- Takes the pull of a pool robot's cable, so that none reaches the plug.
- Two pieces close round the cable from above and below, after the finished cable has been threaded in.
- Datum: the cable's axis. The cable is 14 mm across with a rubber jacket.
- Two posts of the chassis end 3.5 mm above the axis, 40 mm apart, with cored holes for 3.5 mm screws driven from below.
- The chassis wall's inner face stands 8.6 mm outboard of the posts' centres at the height of the cable's axis, and leans 0.6° inboard toward the top. The cable leaves through a 30 mm hole in it.
- Pull: 200 N outward, when the robot is hauled in.
- Wet, with chlorine or salt.
- 16,000 pieces a year.

The two screws shouldn't carry 200 N sideways when a wall stands next to them. Each half therefore has a half-disc shield 2.8 mm thick at its outboard end. Together they make a disc 34 mm across, which closes the 30 mm hole and overlaps it by 2 mm all round. The upper half's shield leans with the wall and stands 0.1 mm from it all over; the lower one's gap grows from 0.1 mm at the seam to 0.5 mm at its rim. So a pull lands on the wall, mostly through the upper half. If that took all 200 N, its 100 mm² of overlap would see 2 MPa, which is still little for either plastic.

The trough matches the 14 mm cable, and three blunt teeth bite 0.9 mm into the jacket. Their faces add up to 3 x 37 = 111 mm², so the jacket sees 1.8 MPa.

The ears are 3.5 mm thick, which lets the halves meet on the cable's axis with the upper one against the posts. Both halves are the same piece, one turned over, so one mould serves. I use acetal copolymer, which is tough and takes up little water; the core forms the toothed trough. Strong chlorine attacks acetal, but the copolymer bears the few ppm of a pool at bathing temperature.

CAD program (CadQuery, mm):

```python
"""Cable clamp. One of two like halves. Three teeth bite into the cable's jacket; the shield shuts the hole in the chassis and takes the pull onto the wall."""

import math
import cadquery as cq

CABLE_D = 14
CABLE_HOLE = 30                                 # in side plate and chassis: plug and nut pass through
CLAMP_L = 17
CLAMP_T = 3.5
CLAMP_PITCH = 40
CLEAR = {2.9: 3.2, 3.5: 3.9, 4.2: 4.6}
BOTH = (1, -1)
DRAFT = 0.6


def tan(degrees):
    return math.tan(math.radians(degrees))


r = CABLE_D / 2

# Flange
outline = cq.Sketch().rect(CLAMP_PITCH + 9, CLAMP_L).vertices().fillet(2)
clamp = cq.Workplane("XY").placeSketch(outline).extrude(CLAMP_T, taper=DRAFT)

# Saddle over the cable, its ends drafted
saddle = (
    cq.Workplane("XZ")
    .circle((CABLE_D + 5.4) / 2)
    .extrude(CLAMP_L, both=True)
    .intersect(cq.Workplane("XY").rect(CLAMP_PITCH, CLAMP_L).extrude(CABLE_D, taper=DRAFT))
)

# Shield at the outboard end, toward -y
shield = (
    cq.Workplane("XZ")
    .circle((CABLE_HOLE + 4) / 2)
    .extrude(CLAMP_L)
    .intersect(
        cq.Workplane("XY", origin=(0, 1.4 - CLAMP_L / 2, 0))
        .rect(CLAMP_PITCH, 2.8)
        .extrude(CABLE_HOLE, taper=DRAFT)
    )
)
clamp = clamp.union(saddle).union(shield)

# Cable bore, with the teeth left standing
teeth = [(radius, y + k) for y in (-5, 0, 5) for radius, k in ((r, -1.2), (r - 0.9, -0.4), (r - 0.9, 0.4), (r, 1.2))]
bore = (
    cq.Workplane("XY")
    .polyline([(0, -CLAMP_L), (r, -CLAMP_L), *teeth, (r, CLAMP_L), (0, CLAMP_L)])
    .close()
    .revolve(360, (0, 0, 0), (0, 1, 0))
)
clamp = clamp.cut(bore)

# Screw holes, narrowing toward z = 0
hole_r = CLEAR[3.5] / 2
pin = cq.Solid.makeCone(hole_r - CLAMP_T * tan(DRAFT), hole_r, CLAMP_T)
for side in BOTH:
    clamp = clamp.cut(cq.Workplane(obj=pin).translate((side * CLAMP_PITCH / 2, 0, 0)))

result = clamp
```
